A brass contact tube is slit into four fingers that must keep their grip on a 6 mm plug pin, warm, for the socket's whole life. Brass alone won't hold its set. Please design the spring that goes round the fingers.

It sits in a groove 7.2 mm wide and 8.2 mm across at the bottom, measured with the pin in. The tube beside the groove is 8.8 mm across, and the chamber round it 9.3 mm. Each finger should press on the pin with about 15 N. Without a pin, the spring must close the fingers a little below 6 mm. It is pushed on over the tube's front end. We need 300,000 a year.

An open ring of stainless spring steel 301 keeps its force where warm brass relaxes. It is sheared from strip and curled, which suits 300,000 a year and wastes almost nothing.

The strip is 7 mm wide, for 0.2 mm of play in the groove, and 0.3 mm thick, so it lies flush with the tube and clear of the chamber. On the pin it covers 310°. The gap lets it spread over the tube's end, and the ends run straight for 0.5 mm.

It is curled 28° further than it sits, so its mean radius opens from 3.90 to 4.25 mm. The average bending stress is 190,000 × 0.15 × (1/3.90 − 1/4.25) = 600 MPa, with more opposite the gap. I estimate 16 N a finger, to be tested.

The part in CadQuery (millimetres):

```python
"""Phase band."""

import cadquery as cq

PHASE_PIN, EARTH_PIN = 6, 8
GROOVE = 2.2
BAND_WIDE = 7
BAND_END = 0.5
BAND_ANGLE = 310
BAND_T = {PHASE_PIN: 0.3, EARTH_PIN: 0.4}
pin = PHASE_PIN

inner_radius = (pin + GROOVE) / 2

body = (
    cq.Workplane("XZ")
    .moveTo(inner_radius, 0)
    .rect(BAND_T[pin], BAND_WIDE, centered=False)
    .revolve(BAND_ANGLE, (0, 0), (0, 1))
)

# straight ends, tangent to the band
end = (
    cq.Workplane("XY")
    .box(BAND_T[pin], BAND_END, BAND_WIDE, centered=False)
    .translate((inner_radius, 0, 0))
)
body = body.union(end.translate((0, -BAND_END, 0)))
body = body.union(end.rotate((0, 0, 0), (0, 0, 1), BAND_ANGLE))

result = body
```
